A small camera watches the ground pass under a drone, and hangs from a rail of the tank's frame. Origin on the rail's axis; the rail runs along y, z is up, mm.

- Rail: 16 outside, level, fixed at both ends, with a 3.4 cross hole along x at y = 0.
- Camera: 14 × 14 × 5, its four upright edges rounded to 3, looks straight down, with a view 42° wide. Its 2 mm lead leaves toward +y.
- The tank's flank is 26 from the axis on the −x side, level with it, and comes 1.6 closer for each 1 higher.
- The lens needs shelter from knocks.
- Splashed with disinfectant; the camera must be replaceable.
- 50 a year.

Both ends of the rail are taken, so the mount can't be slid on. It is a fork, pushed up from below and held by one M3 screw through the rail's cross hole, which also keeps it from turning. It is printed in nylon powder, as it is tiny and needed 50 times a year.

The fork is 20 mm wide and 18 mm long, and its slot has 0.4 mm of play. Its arms end 6 mm above the axis; there the tank's flank is still about 7 mm away sideways.

Below a 2 mm floor lies a 14.4 mm square pocket, 5.5 mm deep. The camera is held by double-sided tape no thicker than 0.2 mm, and so sits at least 0.3 mm behind the rim, which takes the knocks without entering the view. Foam tape won't do: at the usual 1 mm it would push the lens 0.5 mm out past the rim. Slots at both ends let the lead out, so the fork fits either way round.

The model, in CadQuery:

```python
"""Flow mount."""

import cadquery as cq

CLEAR = {2: 2.4, 2.5: 2.9, 3: 3.4, 4: 4.5, 5: 5.3}
LEAD_IN = 0.5
RAIL_D = 16
PRINT_PLAY = 0.4
CORNER_FLAT = 10
FLOW_EYE, FLOW_SET, MOUNT_W, MOUNT_FLOOR, MOUNT_UP = (14, 14, 5), 0.5, 18, 2, 6  # the flow camera hangs under the right side rail, clear of the tank
FLOW_LEAD_D = 2
UPRIGHT = (True, True, False)

FLOW_SEAT = -(RAIL_D + PRINT_PLAY) / 2 - MOUNT_FLOOR

slot, pocket, sole = RAIL_D + PRINT_PLAY, FLOW_EYE[0] + PRINT_PLAY, FLOW_SEAT - FLOW_EYE[2] - FLOW_SET

rail = (
    cq.Workplane("XZ", origin=(0, 0, MOUNT_UP))
    .slot2D(2 * MOUNT_UP + slot, slot, 90)
    .extrude(MOUNT_W / 2, both=True)
)
eye = (
    cq.Workplane("XY", origin=(0, 0, sole))
    .box(pocket, pocket, FLOW_SEAT - sole, centered=UPRIGHT)
    .edges("|Z")
    .fillet(3)
)
mount = (
    cq.Workplane("XY", origin=(0, 0, sole))
    .box(2 * CORNER_FLAT, MOUNT_W, MOUNT_UP - sole, centered=UPRIGHT)
    .cut(rail)
    .cut(eye)
)

pocket_rim = cq.selectors.BoxSelector((-8, -8, sole - 1), (8, 8, sole + 1))
slot_mouth = cq.selectors.BoxSelector((-9, -1, MOUNT_UP - 1), (9, 1, MOUNT_UP + 1))
mount = mount.faces("<Z").edges(pocket_rim).chamfer(LEAD_IN)
mount = mount.edges("|Y").edges(slot_mouth).chamfer(LEAD_IN)

# the lead's way out, at both ends so that the fork fits either way round
lead = cq.Workplane("XY", origin=(0, 0, sole)).box(2 * FLOW_LEAD_D, MOUNT_W, FLOW_SEAT - sole, centered=UPRIGHT)
bore = cq.Workplane("YZ").circle(CLEAR[3] / 2).extrude(CORNER_FLAT, both=True)

result = mount.cut(lead).cut(bore)
```
